- Ten a year. Each carries one end of a cargo drone's fuselage on its two landing skids.
- Datum: ground level and the drone's centre line.
- Fuselage: two clamps, 18 mm wide, at 58.4 mm either side, hold the piece on an axis 334 mm up. They are bored to suit, up to 28 mm.
- Skids: 31.75 mm tubes, axes 350 mm either side and 15.9 mm up. Their sockets lean 29 degrees inward; the piece is welded in, ending 6 mm from the skid's axis.
- Diagonal braces: held by fore-and-aft screws in 6.35 mm bushes, 40 and 292 mm up each leg from the skid's axis.
- Worst load: 250 N upward at each skid, in a 2 g landing.
- Outdoors, on stony ground.

One tube bent twice makes both legs and the crosspiece, so the only welds are at the skids. I take 25.4 x 1.6 mm tube in 6061-T4, which bends more readily than T6.

Suppose first that the braces do nothing and the skids slide freely. At the clamp's edge the moment is 250 N x 283 mm = 71 N m. Over 670 mm³ that is 106 MPa, hardly below the 110 MPa at which T4 may yield. So the braces are needed: they stop the legs from spreading.

The bends have a 100 mm centre-line radius, about four diameters. They start 305 mm up the leg, so the upper brace hole at 292 mm is still in straight tube. The crosspiece stays straight to 115 mm from the centre, well past the clamps.

The 6.4 mm brace holes run fore and aft. They lie on the neutral axis when the leg bends sideways, where they weaken it least. They are drilled after bending.

The part in FreeCAD (millimetres):

```python
"""Hoop."""

from math import cos, radians, sin, tan
import FreeCAD as App
import Part
from FreeCAD import Vector

Y = Vector(0, 1, 0)
BOTH = (1, -1)
SLIP = 0.05  # play of a slip or bonded fit
WALL = 1.6

BELLY_Z = 350
HOOP_D = 25.4
HOOP_R = 100
LEG_LEAN = 29
SKID_D = 31.75
SKID_X = 350
CLAMP_H = 16
SKID_Z = SKID_D / 2
HOOP_Z = BELLY_Z - CLAMP_H
LEG_SEAT = 6  # the leg ends so far from the skid's axis
KNEE_X = SKID_X - (HOOP_Z - SKID_Z) * tan(radians(LEG_LEAN))
BRACE_AT = (40, 292)  # up the leg from the skid
LEG_BUSH = (6.35, 0.9)  # tube that keeps the brace screws from crushing the legs


def up_leg(side):
    return Vector(-side * sin(radians(LEG_LEAN)), 0, cos(radians(LEG_LEAN)))


def on_leg(side, distance):
    return Vector(side * SKID_X, 0, SKID_Z) + up_leg(side) * distance


def knee(side):
    """Start, middle and end of the bend from a leg to the top."""
    half = radians(90 - LEG_LEAN) / 2
    trim = HOOP_R * tan(half)
    corner = Vector(side * KNEE_X, 0, HOOP_Z)
    end = corner - Vector(side * trim, 0, 0)
    center = end - Vector(0, 0, HOOP_R)
    middle = center + Vector(side * sin(half), 0, cos(half)) * HOOP_R
    return corner - up_leg(side) * trim, middle, end


def sweep(d, path):
    section = Part.Wire(Part.Circle(on_leg(1, LEG_SEAT), up_leg(1), d / 2).toShape())
    return path.makePipeShell([section], True, False)


right, left = knee(1), knee(-1)
path = Part.Wire([
    Part.LineSegment(on_leg(1, LEG_SEAT), right[0]).toShape(),
    Part.Arc(*right).toShape(),
    Part.LineSegment(right[2], left[2]).toShape(),
    Part.Arc(left[2], left[1], left[0]).toShape(),
    Part.LineSegment(left[0], on_leg(-1, LEG_SEAT)).toShape(),
])
hoop = sweep(HOOP_D, path).cut(sweep(HOOP_D - 2 * WALL, path))

holes = [
    Part.makeCylinder((LEG_BUSH[0] + SLIP) / 2, 2 * HOOP_D, on_leg(s, d) - Y * HOOP_D, Y)
    for s in BOTH
    for d in BRACE_AT
]

result = hoop.cut(holes)
Part.show(result)
```
